Please design the tube of cloth round the first bone of each digit in an air-driven therapy glove. There are five in a glove, so 100,000 a year.

The digit is 20 mm thick. Measured from the end nearer the knuckle, the neighbouring panels are sewn on at 0 and at 18 mm; both are 2 mm thick, and the one at 0 covers only 110° of the digit, on its back. A hard mount, 15 mm wide and 7 mm long, is sewn on the middle of the back with its centre at 13.5 mm. It holds a bellows line that stretches the cloth lengthwise with up to 14.8 N. A joint of the digit also lies at 13.5 mm, and bends up to 80° there.

It is worn against skin for whole sessions, by hands that can't help much in putting it on.

A hand that cannot push needs a sleeve that gives, and a joint that bends 80° inside it needs the same. Neoprene foam stretches and cushions the hard mount. At 2 mm it matches the panels at both ends.

I die-cut it as a strip of about 69 x 18 mm, roll it to 24 mm outside and 20 inside, and sew it edge to edge. While it is still flat, it is first sewn to the panel at 18 mm, and only then is the mount tacked on by machine: the mount ends at 17 mm, and would leave a presser foot no room at that seam.

On a finger the seam runs along the side, 70° round from the middle of the back. The mount's edge lies about 39° round, so its stitches stay clear of the seam, and the seam stays off the gripping side.

The pull is most concentrated at the end nearer the knuckle, where it passes through the 110° seam, about 21 mm long: 14.8 / (21 x 2) = 0.35 MPa. Bare neoprene foam tears at some 0.5 to 1 MPa, and sooner along a row of needle holes, so that is too close. The foam must be bought with knitted nylon bonded to both faces, 2 mm thick in all: the knit carries the pull and the stitches, and lies against the skin.

CAD program (build123d, mm):

```python
"""First sleeve. Its end nearer the knuckle lies at z = 0; on a finger the middle of the back faces -Y, at 270 degrees."""

from build123d import *

NEOPRENE = 2
SLEEVE_D, SEAM_GAP = 24, 1  # the seam's gap in degrees
SEAM = 200
FIRST_L = 18
d = SLEEVE_D
wall = NEOPRENE
length = FIRST_L
start = SEAM + SEAM_GAP / 2
arc = 360 - SEAM_GAP

with BuildPart() as sleeve:
    with BuildSketch(Plane.XZ.rotated((0, 0, start))):
        with Locations(((d - wall) / 2, length / 2)):
            Rectangle(wall, length)
    revolve(axis=Axis.Z, revolution_arc=arc)

result = sleeve.part
```
